Two of these make the middle hoop of a wire drum that tumbles 15 mm bingo balls. The hoop is broken at two opposite openings: a filling door, and a window where a cup swings.

- Centre of the drum's axle is the datum. All angles are from the part's own middle.
- It lies on the outside of three 2.2 mm steel ribs at 0 and ±77 degrees, whose outer faces are at radius 68.2. Joined crossings sink 0.29 mm.
- Each opening's middle is at ±90 degrees. Nothing may reach further into it than ±79 degrees.
- One end is also a stop: the cup's tail, 14 to 18 mm from the window's middle, lands on it each turn. The cup with its ball weighs 5 g.
- Neighbouring hoops lie 13 mm away on both sides.
- The heap weighs 1.4 N.

Needed: 200,000 a year.

The loads are tiny, and the part only has to follow a circle. I roll it from 2.2 mm mild steel wire at a single radius, 69 mm, and cut it to length. That radius puts it on the ribs' outer faces with the weld's 0.29 mm sunk in. Next to hoops of the same gauge at 13 mm pitch, the gap is 10.8 mm, so no ball gets out.

The arc spans 156.2 degrees, 188 mm of wire. Each end passes its last rib's centre by 1.1 degrees, or 1.3 mm. That covers the rib's 1.1 mm half-width, so the weld has the full crossing, and stops short of the 79 degree limit. The ends lie 14.2 mm from the window's middle, within the tail's reach, so the wire's own end serves as the cup's stop and no extra piece is needed.

Left square as cut, the ends would carry a burr: one end beside the filling door, where fingers go, the other under the cup's tail. So both get a 0.4 mm chamfer before welding. That leaves 0.9 mm of full wire past the rib's centre, and the sunk crossing reaches only 0.75 mm, so the weld loses nothing. On the wire's outer side the chamfer ends 14.8 mm from the window's middle, so the tail, which reaches to 18 mm, still has 3 mm of full wire under it.

CAD program (FreeCAD, mm):

```python
"""Middle arc."""

import FreeCAD as App
import Part
from FreeCAD import Vector

wire_d = 2.2
drum_r = 69
window_half = 13
hoop_overhang = 1.1
end_chamfer = 0.4  # takes off the burr from cutting

# The three middle hoops stop at cup and door
gap = 2 * (window_half - hoop_overhang)
angle = 180 - gap

# A hoop, symmetric about +x
circle = Part.Circle(Vector(drum_r, 0, 0), Vector(0, -1, 0), wire_d / 2)
section = Part.Face(Part.Wire(circle.toShape()))
hoop = section.revolve(Vector(0, 0, 0), Vector(0, 0, 1), angle)
hoop = hoop.rotated(Vector(0, 0, 0), Vector(0, 0, 1), -angle / 2)
ends = [f for f in hoop.Faces if isinstance(f.Surface, Part.Plane)]
result = hoop.makeChamfer(end_chamfer, [e for f in ends for e in f.Edges])

Part.show(result)
```
